Inside a cable roller, a sleeve on the fixed axle carries the axle nuts' clamping force from the front bearing to a piloted bush at the rear.

Datum: the inner face of the front bearing's inner ring. Lengths run rearward.

- Axle: 12 mm, straight through.
- Front ring: 15 mm bore, 21.4 mm outside. It is clamped against this part. A 14.96 mm pilot comes 4 mm through it and must not bottom.
- Rear bush: a 14.96 mm pilot whose flat tip stands at length 81.5 and takes the clamping force on 46 mm².
- Rear bearing: its inner ring is at length 88 and must be free to move 1.5 mm forward.
- Clamping force: 12.5 kN.
- The part lies loose in a 22 mm bore until both pilots are pushed in blind. They must find their way.
- 3,000 a year.

The rear tip presses with 12.5 kN / 46 mm² = 270 MPa, so the sleeve is C45, drilled and turned from 20 mm bar and zinc plated.

Its length is 86.5 mm, which leaves the rear ring its 1.5 mm. The rear tip stands 5 mm inside that end, so the sleeve has a socket 5 mm deep with a flat floor to take the force. The front pilot enters only 4 mm and stays 1 mm off its floor, so at that end the force passes through the ring.

The same socket at both ends means the sleeve can go in either way round. Each is 16 mm across with a 0.5 mm lead, so the mouth is 17 mm. In the 22 mm bore the sleeve can lie 1 mm off centre, and the mouth is just wide enough to catch a 14.96 mm pilot from there. The 12.5 mm bore clears the axle.

CAD program (OpenSCAD, mm):

```openscad
// Inner spacer. Alike at both ends, so that it goes in either way round.

$fn = 96;

ROLLER_W = 122;
DISH_DEPTH = 6;
BEARING_W = 11;
BEARING_OUT = ROLLER_W / 2 - DISH_DEPTH;
BEARING_IN = BEARING_OUT - BEARING_W;
FLOAT = 1.5;  // of the rear bearing, each way; warm and damp, the nylon roller grows and moves it 0.8 outward
SPACER_D = 20;
SPACER_BORE = 12.5;
SPACER_CHAMFER = 0.3;
SOCKET_D = 16;
SOCKET_DEPTH = 5;
SOCKET_LEAD = 0.5;
INNER_SPACER_L = 2 * BEARING_IN - FLOAT;

module spacer() {
    rotate_extrude()
        polygon([
            [SPACER_BORE / 2, SOCKET_DEPTH],
            [SOCKET_D / 2, SOCKET_DEPTH],
            [SOCKET_D / 2, SOCKET_LEAD],
            [SOCKET_D / 2 + SOCKET_LEAD, 0],
            [SPACER_D / 2 - SPACER_CHAMFER, 0],
            [SPACER_D / 2, SPACER_CHAMFER],
            [SPACER_D / 2, INNER_SPACER_L - SPACER_CHAMFER],
            [SPACER_D / 2 - SPACER_CHAMFER, INNER_SPACER_L],
            [SOCKET_D / 2 + SOCKET_LEAD, INNER_SPACER_L],
            [SOCKET_D / 2, INNER_SPACER_L - SOCKET_LEAD],
            [SOCKET_D / 2, INNER_SPACER_L - SOCKET_DEPTH],
            [SPACER_BORE / 2, INNER_SPACER_L - SOCKET_DEPTH],
        ]);
}

spacer();
```
